- Fixed sleeve in a wafer scriber's head. A brass quill slides in it, and a height dial screws along its outside.
- Datum: top of the aluminium carriage, which is 6 mm thick there and has a 10 mm hole. A moving part comes within 0.5 mm of the carriage's underside.
- Quill: 7.99 mm thick, slides 5.5 mm without turning.
- Dial: M12 x 0.5 thread, 11 mm long. It moves from touching the carriage to 5.5 mm above it.
- The quill's 11 mm flange comes down to 13.5 mm above the datum.
- A light spring, 11 mm outside and 9.6 mm inside, pushes the flange up with 4 to 9 N. It needs a seat here and at least 4 mm of length.
- The hand can put 4 N m of bending on the quill.
- Greased, some glass dust, 15 to 30 °C. 200 needed each year.

A quill guided by a thread would wobble, so here a plain bore guides it and the thread only sets its height. The bore is 8 mm and runs the full 19 mm length. With 0.01 mm of play in 19 mm, the quill can lean by only 0.03 degrees.

It is turned from 303 stainless, which cuts cleanly and runs well against the brass quill.

The shank is 9.97 mm thick and 6 mm long, for retaining compound in the carriage, and ends flush underneath. The wider threaded part rests on the carriage as a shoulder. The thread is 9 mm long, so with the dial fully up 3.2 mm, or six turns, still engage.

Above it a 9.4 mm nose centres the spring, which sits on the thread's end face. The nose stops at 13 mm, 0.5 mm short of the flange.

The 4 N m becomes 4000 / 19 = 210 N at the bore's top, and 210 x 13 / 57 = 48 MPa in the shank.

CAD program (FreeCAD, mm):

```python
"""Barrel. z = 0 is the shoulder on the slide's top."""

import FreeCAD as App
import Part
from FreeCAD import Vector

SLIDE_T = 6
BARREL_THREAD, BARREL_THREAD_L, BARREL_SEAT_D, BARREL_NOSE_D, BARREL_H = 12, 9, 10, 9.4, 13  # ISO fine M12 x 0.5
QUILL_D = 8
BOND = 0.03
EDGE = 0.3


def pin(d, length, edge=EDGE):
    piece = Part.makeCylinder(d / 2, length)
    return piece.makeChamfer(edge, [e for e in piece.Edges if isinstance(e.Curve, Part.Circle)])


seat = Part.makeCylinder((BARREL_SEAT_D - BOND) / 2, SLIDE_T, Vector(0, 0, -SLIDE_T))
nose = Part.makeCylinder(BARREL_NOSE_D / 2, BARREL_H)
hole = Part.makeCylinder(QUILL_D / 2, SLIDE_T + BARREL_H + 2, Vector(0, 0, -SLIDE_T - 1))

barrel = pin(BARREL_THREAD, BARREL_THREAD_L).multiFuse([seat, nose]).cut(hole).removeSplitter()

result = barrel
Part.show(result)
```
